A box of lab pipette tips must show its contents and lot number on top of its lid.
- The lid's top is flat PP. From its centre, the front left quarter is free, apart from a moulding dimple of 2.5 mm radius at the centre itself.
- Another box may stand on top. Its feet touch the lid only beyond x = ±55.5 mm or y = ±37 mm, and its floor is 0.8 mm above the lid. Nothing may lie under the feet.
- Print needs at least 40 x 25 mm.
- It sees ethanol wipes, gloved fingers and steam at 121 °C, and must stay in place and legible.
- One per box, 500,000 a year, as cheap as possible.

Self-adhesive PP film suits this: it takes the same steam and ethanol as the lid, and, if it is cast film, stretches with heat much as the lid does. The commoner film is stretched in its making, shrinks for good at 121 °C and would pull at its edges, so the order must say cast. It comes on a roll, and a steel-rule die cuts it in one stroke.

The free quarter is about 55 x 37 mm. A label of 45 x 28 mm gives the print its space and still leaves room to place it clear of the feet and the dimple. At 0.1 mm thick it lies well under the next box's floor.

The corners have a 3 mm radius, because a square corner is where a wiping glove starts to lift film. Whether the adhesive and the ink hold through repeated steam and ethanol wipes has to be tested.

The part in build123d (millimetres):

```python
"""Label, about the middle of its adhesive side, which goes 31 mm to the left of the lid's centre and 22 mm in front of it."""

from build123d import *

LABEL_L = 45
LABEL_W = 28
LABEL_R = 3
LABEL_T = 0.1


def rounded(length, width, radius, z=0, inset=0):
    """A rounded rectangle at height z."""
    with BuildSketch(Plane.XY.offset(z), mode=Mode.PRIVATE) as outline:
        RectangleRounded(length - 2 * inset, width - 2 * inset, radius - inset)
    return outline.sketch


with BuildPart() as label:
    extrude(rounded(LABEL_L, LABEL_W, LABEL_R), LABEL_T)

result = label.part
```
